This is the fixed foot of a palletizing robot arm. Heights are from the floor, X and Y from the vertical turning axis.

- Turning drive: Ø430 face at 305 mm, pilot Ø200 × 5, eighteen M20 threads 35 deep on Ø320, the first 10° from +X, screwed from below; Ø10 pin on +X at radius 128.
- Load: 48 kNm tilting and 17 kNm twisting.
- Floor: eight M24 studs 84 mm tall, two per side, 474 out and ±110 across. Room: 1200 mm square.
- Cable tube: Ø112 recess with its floor at 294 mm, open at least Ø88 below. A Ø72 harness passage at Y 304 leads under to it.
- Stop frame: four M16 at X 290 and 350, Y ±174. Box bracket: two M10 at X ±80, Y 378. Both seats at 155 mm.
- Round cover: inside Ø864, from 125 mm up; M6 at 137.5 mm, at ±6°, ±90° and ±174°.
- An M8 earth screw.
- Hosed floors; 300 a year.

At 300 a year a sand casting in ductile iron gives pedestal, deck and foot in one piece, and the milling is limited to its seats.

The tilting moment sets the layout. With the studs 474 mm out, 48 kNm pulls about 25 kN on the worst one, when the arm points straight away from it. They sit in four pads 56 mm high; with washer and nut that uses 81.5 of the studs' 84 mm. Only the pads touch the floor, because the rest of the rim stays 5 mm up, so a hump between the pads does not lift it.

A conical pedestal carries the drive. Its top plate is 40 mm thick, so M20 × 70 screws enter the drive by 30 mm. The underside is open, which lets a wrench reach them and the harness cross to the middle. Eight ribs, 22 mm thick at the top, tie the pedestal to the skirt under a 20 mm deck. Small bosses raise the stop and bracket seats 5 mm above the deck, so that the deck round them stays as cast.

The part in CadQuery (millimetres):

```python
"""Base frame."""

import math
import cadquery as cq


def polar(radius, angle, centre=(0, 0)):
    return (centre[0] + radius * math.cos(math.radians(angle)), centre[1] + radius * math.sin(math.radians(angle)))


def evenly(count):
    return tuple((k + 0.5) * 360 / count for k in range(count))


def corners_of(x, y, centre=(0, 0)):
    return [(centre[0] + i * x, centre[1] + j * y) for i, j in ((-1, -1), (1, -1), (1, 1), (-1, 1))]


class ScrewCircle:
    def __init__(self, d, pcd, angles):
        self.d, self.pcd, self.angles = d, pcd, angles

    def points(self, centre=(0, 0)):
        return [polar(self.pcd / 2, a, centre) for a in self.angles]


class Reducer:
    """A cycloidal reducer. z = 0 is the face of its case flange; the spigot points to -z, the output to +z."""

    def __init__(self, pilot, output_screws):
        self.pilot, self.output_screws = pilot, output_screws


class Stage:
    """Pinion and centre gear in front of a hollow reducer, and the cable tube that passes through them."""

    def __init__(self, tube_d, tube_bore):
        self.tube_d, self.tube_bore = tube_d, tube_bore


DRAFT, STOCK, LEAD_IN = 1.2, 3, 1
PITCH = {3: 0.5, 5: 0.8, 6: 1, 8: 1.25, 10: 1.5, 12: 1.75, 14: 1.5, 16: 2, 17: 1, 18: 1.5, 20: 2.5, 22: 1.5, 23: 1, 27: 2, 40: 1.5}
CLEARANCE = {3: 3.2, 5: 5.5, 6: 6.6, 8: 9, 10: 11, 12: 13.5, 16: 17.5, 20: 22, 24: 25}
POINT = 140  # drill point
DOWEL_D = 10
DOWEL_HOLE = 14
EARTH_SCREW = (8, 12)
A1 = Reducer(pilot=200, output_screws=ScrewCircle(20, 320, evenly(18)))
REDUCER_PILOT = 5
A1_STAGE = Stage(tube_d=100, tube_bore=88)
COLLAR = 6
FOOT_R, PAD_REACH, PAD_WIDE, PAD_HIGH, PAD_PROUD = 503, 525, 320, 56, 5
ANCHOR_OUT, ANCHOR_SIDE, ANCHOR_SEAT = 474, 110, 50
ANCHOR = (24, 84)
DRUM_R = 434
DRUM_SHEET = 2
DRUM_FOOT = 125
DECK, DECK_WALL = 150, 20
WINDOW_WIDE, WINDOW_LOW, WINDOW_HIGH = 260, 48, 114
PEDESTAL, PEDESTAL_PLATE, PEDESTAL_R = 305, 40, (250, 220)
BASE_RIB, BASE_RIB_LOW, BASE_RIB_ANGLES, BASE_APRON = 22, 24, (-22, 22), (345, 360)
DRUM_SCREW, DRUM_SCREW_ANGLES = (6, 12), (-84, 0, 84)
DRUM_SCREW_HIGH = (DRUM_FOOT + DECK) / 2
DECK_HOLE = (0, 304, 72)  # way for the harness
BRACKET_SEAT = DECK + 5
BRACKET_SCREWS, BRACKET_SCREW = [(x, 378) for x in (-80, 80)], (10, 30)
BASE_EARTH = (90, 300, DECK - 2)
STOP_PLATE, STOP_SEAT, STOP_PAD = 20, DECK + 5, 20
STOP_SCREWS = corners_of(30, 174, (320, 0))
STOP_SCREW = (16, 45)


def outline(corners):
    """A sketch through corners (x, y), or (x, y, size) where they are rounded; a negative size bevels the corner."""
    face = cq.Sketch().polygon([c[:2] for c in corners + corners[:1]])
    for x, y, size in (c for c in corners if len(c) == 3):
        corner = face.reset().vertices(cq.selectors.NearestToPointSelector((x, y, 0)))
        face = corner.fillet(size) if size > 0 else corner.chamfer(-size)
    return face.reset()


def level(z, x=0, y=0, down=False):
    """A plane square to Z at (x, y, z) that looks along +Z, or along -Z."""
    return cq.Plane((x, y, z), (1, 0, 0), (0, 0, -1 if down else 1))


def turn(corners):
    """Revolves corners (radius, height) about Z."""
    return cq.Workplane("XZ").placeSketch(outline(corners)).revolve(360, (0, 0, 0), (0, 1, 0))


def about_z(shape, angle):
    return shape.rotate((0, 0, 0), (0, 0, 1), angle)


def slope(length):
    return abs(length) * math.tan(math.radians(DRAFT))


def drafted(at, length, width, radius, root, tip, angle=0, edge=0):
    """A rounded rectangle drawn out from Z = root to Z = tip with the foundry's draft, its far edge rounded."""
    face = cq.Sketch().rect(length, width).vertices().fillet(radius).reset()
    prism = cq.Workplane("XY").placeSketch(face).extrude(abs(tip - root), taper=DRAFT)
    if edge:
        prism = prism.faces(">Z").edges().fillet(edge)
    if tip < root:
        prism = prism.mirror("XY")
    return about_z(prism, angle).translate((at[0], at[1], root))


def boss(at, radius, root, tip, edge=3):
    """A round cast boss along Z, of this radius at its tip."""
    corners = [(0, root), (radius + 2 * slope(tip - root), root), (radius, tip, edge) if edge else (radius, tip), (0, tip)]
    return turn(corners).translate((at[0], at[1], 0))


def sink(corners, at, points):
    """Tools for a turned hollow, given as (radius, depth), at points on the plane of a face."""
    tool = turn([(r, -depth) for r, depth in corners]).val()
    return cq.Workplane(at).pushPoints(points).eachpoint(lambda loc: tool.moved(loc), True)


def drill(at, points, d, depth):
    return cq.Workplane(at).pushPoints(points).circle(d / 2).extrude(-depth)


def thread_depth(d, engaged):
    """Depth of thread and of core hole for a screw that goes in so far."""
    return engaged + 2 * PITCH[d], engaged + 4.5 * PITCH[d]


def tap(at, points, d, engaged):
    """Tapped holes, cut with a blind tool; the M16 ones come out under the deck, which is 25 thick with its boss."""
    (full, deep), core = thread_depth(d, engaged), (d - PITCH[d]) / 2
    return sink([(0, 0), (d / 2, 0), (d / 2, full), (core, full), (core, deep), (0, deep + core / math.tan(math.radians(POINT / 2)))], at, points)


def seat(at, d, depth):
    """A fitted bore with its lead-in."""
    return sink([(0, 0), (d / 2 + LEAD_IN, 0), (d / 2, LEAD_IN), (d / 2, depth), (0, depth)], at, [(0, 0)])


def skim(at, d, over=STOCK + 1, points=((0, 0),)):
    """Takes the stock off a round face."""
    return cq.Workplane(at).pushPoints(points).circle(d / 2).extrude(over)


def dowel_point(reducer):
    """The dowel that clocks a link on the reducer's output."""
    return (reducer.pilot / 4 + reducer.output_screws.pcd / 4 - 2, 0)


def dowel_hole(at, point):
    """A blind hole for a dowel, with its drill point."""
    r = DOWEL_D / 2
    return sink([(0, 0), (r, 0), (r, DOWEL_HOLE), (0, DOWEL_HOLE + r / math.tan(math.radians(POINT / 2)))], at, [point])


ANCHORS = [polar(x, a, polar(ANCHOR_OUT, a - 90)) for a in (0, 90, 180, 270) for x in (-ANCHOR_SIDE, ANCHOR_SIDE)]
DRUM_SEAT = DRUM_R - DRUM_SHEET
DRUM_SCREWS = [cq.Plane((*polar(DRUM_SEAT, side + a), DRUM_SCREW_HIGH), (0, 0, 1), (*polar(1, side + a), 0)) for side in (-90, 90) for a in DRUM_SCREW_ANGLES]
UNDER_DECK = DECK - DECK_WALL


def base_pad():
    """One of the four anchor pads, with a scallop round each bolt."""
    side = [(DRUM_R - 60, -STOCK), (PAD_REACH + 1, -STOCK), (PAD_REACH, PAD_HIGH, 8), (DRUM_R + 16, DRUM_FOOT - 2, 8), (DRUM_R - 60, DRUM_FOOT - 2)]
    pad = cq.Workplane("YZ").placeSketch(outline(side)).extrude(PAD_WIDE, both=True)
    pad = pad.intersect(drafted((0, PAD_REACH - 100), PAD_WIDE, 210, 14, -STOCK, DECK))
    for x in (-ANCHOR_SIDE, ANCHOR_SIDE):
        pad = pad.cut(drafted((x, ANCHOR_OUT + 40), ANCHOR_SEAT + 10, ANCHOR_SEAT + 90, 28, DECK, PAD_HIGH + STOCK))
    return pad


def base_hollow():
    """The open underside, with ribs from the pedestal to the skirt and a pocket in each pad."""
    plate, skirt, circle = PEDESTAL - PEDESTAL_PLATE - STOCK, DRUM_R - 14, A1.output_screws.pcd / 2
    side = [(skirt - 40, -10), (PAD_REACH - 22, -10), (PAD_REACH - 24, PAD_HIGH - 10, 10), (skirt + 16, DRUM_FOOT - 20, 10), (skirt - 40, DRUM_FOOT - 20)]
    pocket = cq.Workplane("YZ").placeSketch(outline(side)).extrude(ANCHOR_SIDE, both=True)
    pocket = pocket.intersect(drafted((0, PAD_REACH - 80), 2 * ANCHOR_SIDE - 90, 130, 14, -10, DECK))

    hollow = turn([(0, -10), (FOOT_R - 46, -10), (FOOT_R - 48, 14, -4), (skirt + 4, 26, -5), (skirt, UNDER_DECK, -7), (BASE_APRON[1] + 1, UNDER_DECK, -5), (BASE_APRON[1] - 2, WINDOW_LOW - 8, -2),
                   (BASE_APRON[0] + 2, WINDOW_LOW - 8, -2), (BASE_APRON[0] - 1, UNDER_DECK), (PEDESTAL_R[0] + 10, UNDER_DECK, -6), (PEDESTAL_R[0] + 7, BASE_RIB_LOW, -3),
                   (PEDESTAL_R[0] - 10, BASE_RIB_LOW, -3), (PEDESTAL_R[0] - 16, UNDER_DECK), (PEDESTAL_R[1] - 14, plate + 8, -5), (circle + 26, plate + 8), (circle + 20, plate),
                   (circle - 20, plate), (circle - 34, plate + 14), (0, plate + 14)])
    arch = outline([(-50, 0), (50, 0), (46, UNDER_DECK - 30, 30), (-46, UNDER_DECK - 30, 30)])
    hollow = hollow.union(cq.Workplane("XZ", origin=(0, PEDESTAL_R[0], 0)).placeSketch(arch).extrude(40, both=True))
    for angle in (k * 90 + a for k in range(4) for a in BASE_RIB_ANGLES):
        hollow = hollow.cut(drafted(polar(PEDESTAL_R[0] + 110, angle), 226, BASE_RIB, 10, DECK, BASE_RIB_LOW + 4, angle, 4))
    for angle in (0, 90, 180, 270):
        hollow = hollow.union(about_z(pocket, angle))
    return hollow


def base_skin():
    """The base frame as it leaves the sand, with its machining stock and without its windows."""
    top, ledge = PEDESTAL + STOCK, DRUM_FOOT + 2
    skin = turn([(0, PAD_PROUD), (FOOT_R, PAD_PROUD), (FOOT_R - 1, 28, 14), (DRUM_R + 16, WINDOW_LOW - 2, 16), (DRUM_R + 8, ledge, 4), (DRUM_SEAT + STOCK, ledge),
                 (DRUM_SEAT + STOCK - 1, DECK), (PEDESTAL_R[0] + 6, DECK, -7), (PEDESTAL_R[1], top), (0, top)])
    pad = base_pad()
    for angle in (0, 90, 180, 270):
        skin = skin.union(about_z(pad, angle))
    for point in BRACKET_SCREWS:
        skin = skin.union(boss(point, 20, DECK - 5, BRACKET_SEAT + STOCK))
    for point in STOP_SCREWS:
        skin = skin.union(boss(point, STOP_PAD, DECK - 5, STOP_SEAT + STOCK))
    return (
        skin.cut(base_hollow())
        .cut(boss((0, 0), A1_STAGE.tube_bore / 2 + 2, top + 1, PEDESTAL - PEDESTAL_PLATE, 0))
        .cut(boss(DECK_HOLE, DECK_HOLE[2] / 2, DECK + 1, UNDER_DECK - 1, 0))
    )


def base_window():
    """A window in the skirt, as it lies on +X."""
    return (
        cq.Workplane("YZ", origin=(DRUM_R - 45, 0, (WINDOW_LOW + WINDOW_HIGH) / 2))
        .rect(WINDOW_WIDE, WINDOW_HIGH - WINDOW_LOW)
        .extrude(80)
        .edges("|X")
        .fillet(8)
    )


def face_at(place):
    """The plane of a small machined face, given as X, Y, Z."""
    return level(place[2], *place[:2])


frame = base_skin()
# The four windows in the skirt, between the pads.
for angle in evenly(4):
    frame = frame.cut(about_z(base_window(), angle))

frame = (
    frame.cut(skim(level(0, down=True), 3 * FOOT_R))
    .cut(skim(level(PEDESTAL - PEDESTAL_PLATE, down=True), A1.output_screws.pcd + 44))
    .cut(skim(level(PEDESTAL), 2 * PEDESTAL_R[0]))
    .cut(seat(level(PEDESTAL), A1.pilot, REDUCER_PILOT + 1))
    .cut(seat(level(PEDESTAL - REDUCER_PILOT - 1), A1_STAGE.tube_d + 2 * COLLAR, COLLAR - 1))
    # The face that a reducer's output is screwed to: screw holes through the wall, and the dowel's hole.
    .cut(drill(level(PEDESTAL), A1.output_screws.points(), CLEARANCE[A1.output_screws.d], PEDESTAL_PLATE))
    .cut(dowel_hole(level(PEDESTAL), dowel_point(A1)))
    .cut(cq.Workplane(level(DRUM_FOOT)).circle(DRUM_SEAT + 20).circle(DRUM_SEAT).extrude(DECK + 1 - DRUM_FOOT))
    .cut(skim(level(PAD_HIGH), ANCHOR_SEAT, points=ANCHORS))
    .cut(drill(level(PAD_HIGH), ANCHORS, CLEARANCE[ANCHOR[0]], PAD_HIGH))
    .cut(skim(level(BRACKET_SEAT), 44, points=BRACKET_SCREWS))
    .cut(drill(level(BRACKET_SEAT), BRACKET_SCREWS, BRACKET_SCREW[0], BRACKET_SEAT - UNDER_DECK))
    .cut(skim(face_at(BASE_EARTH), 28))
    .cut(skim(level(STOP_SEAT), 2 * STOP_PAD + 4, points=STOP_SCREWS))
    .cut(tap(level(STOP_SEAT), STOP_SCREWS, STOP_SCREW[0], STOP_SCREW[1] - STOP_PLATE))
    .cut(drill(face_at(BASE_EARTH), [(0, 0)], EARTH_SCREW[0], BASE_EARTH[2] - UNDER_DECK))
)
for at in DRUM_SCREWS:
    frame = frame.cut(tap(at, [(0, 0)], DRUM_SCREW[0], DRUM_SCREW[1] - DRUM_SHEET))

result = frame
```
